Half of a bobbin gripper slides sideways to change its row spacing. Two of these hangers carry that half, so 2,000 are needed a year. Each hangs from a linear-rail carriage with four M6 threads on a 35 mm square, 8 mm deep, and holds the 6 mm web of an aluminium beam whose upper side is 135 mm below the carriage. An air cylinder pushes one of the two with 750 N, 91 mm above the beam, along the rail; its rod has an M8 thread and ends 35 mm from the hanger's middle. The weight on each is about 400 N, doubled when the arm accelerates. The hanger rides on the robot's tool, so it should be light.

The loads are small and the shape can be a plain block, so I saw it from 70 × 60 mm flat bar in 6061-T6, 135 mm long. The 70 mm along the rail brings its face to the cylinder rod's end.

The carriage screws go up from below. Through the full height they would be over 135 mm long, so four counterbores run 81 mm deep and M6 × 60 screws do: 54 mm of metal and 6 mm of thread. They are tightened before the beam goes on.

Two M10 threads in the foot, 44 mm apart, hold the beam between the counterbores. A 9 mm cross hole at 91 mm takes the M8 screw into the rod. Both hangers have it, so there is only one part to stock. Indoors the surface can stay bare.

CAD program (OpenSCAD, mm):

```openscad
// Sliding riser.

$fn = 96;

PITCH_10 = 1.5;
CLEAR_6 = 6.6;
CLEAR_8 = 9;
COUNTERBORE_6 = 11;
UP = [0, 0, 0];
DOWN = [180, 0, 0];
AHEAD = [0, 90, 0];

ADAPTER_H = 85;
FRAME_T = 20;
FRAME_Z = -ADAPTER_H - FRAME_T;
BEAM_T = 6;
BEAM_Z = -282;
GUIDE_H = 36;
CARRIAGE_HOLES = grid_of(35, 35);
RISER_SIZE = [70, 60];
RISER_BOLTS = [[-22, 0], [22, 0]];
RISER_SUNK = 81;
FIXED_RISER_H = FRAME_Z - BEAM_Z - BEAM_T;
SLIDING_RISER_H = FIXED_RISER_H - GUIDE_H;
SHIFT_Z = 91;

function grid_of(dx, dy) = [for (i = [-1, 1], j = [-1, 1]) [i * dx / 2, j * dy / 2]];

// at: the middle of the mouth; way: the turn that points z out of the metal.
module bore(at, way, d, depth) {
    translate(at) rotate(way)
        translate([0, 0, -depth]) cylinder(d = d, h = depth + 1);
}

module hole(at, way, d, depth) {
    r = d / 2;
    translate(at) rotate(way)
        rotate_extrude()
            polygon([[0, -depth - 0.6 * r], [r, -depth], [r, 1], [0, 1]]);
}

module tap(at, way, d, depth, pitch) {
    r = d / 2;
    core = (d - pitch) / 2;
    drilled = depth + ceil(3 * pitch);
    translate(at) rotate(way)
        rotate_extrude()
            polygon([[0, -drilled - 0.6 * core], [core, -drilled], [core, -depth],
                     [r, -depth], [r, 1], [0, 1]]);
}

difference() {
    translate([-RISER_SIZE[0] / 2, -RISER_SIZE[1] / 2, 0])
        cube([RISER_SIZE[0], RISER_SIZE[1], SLIDING_RISER_H]);

    for (p = RISER_BOLTS)
        tap([p[0], p[1], 0], DOWN, 10, 24, PITCH_10);

    for (p = CARRIAGE_HOLES) {
        bore([p[0], p[1], 0], DOWN, COUNTERBORE_6, RISER_SUNK);
        hole([p[0], p[1], SLIDING_RISER_H], UP, CLEAR_6, SLIDING_RISER_H - RISER_SUNK + 1);
    }

    hole([RISER_SIZE[0] / 2, 0, SHIFT_Z], AHEAD, CLEAR_8, RISER_SIZE[0] + 1);
}
```
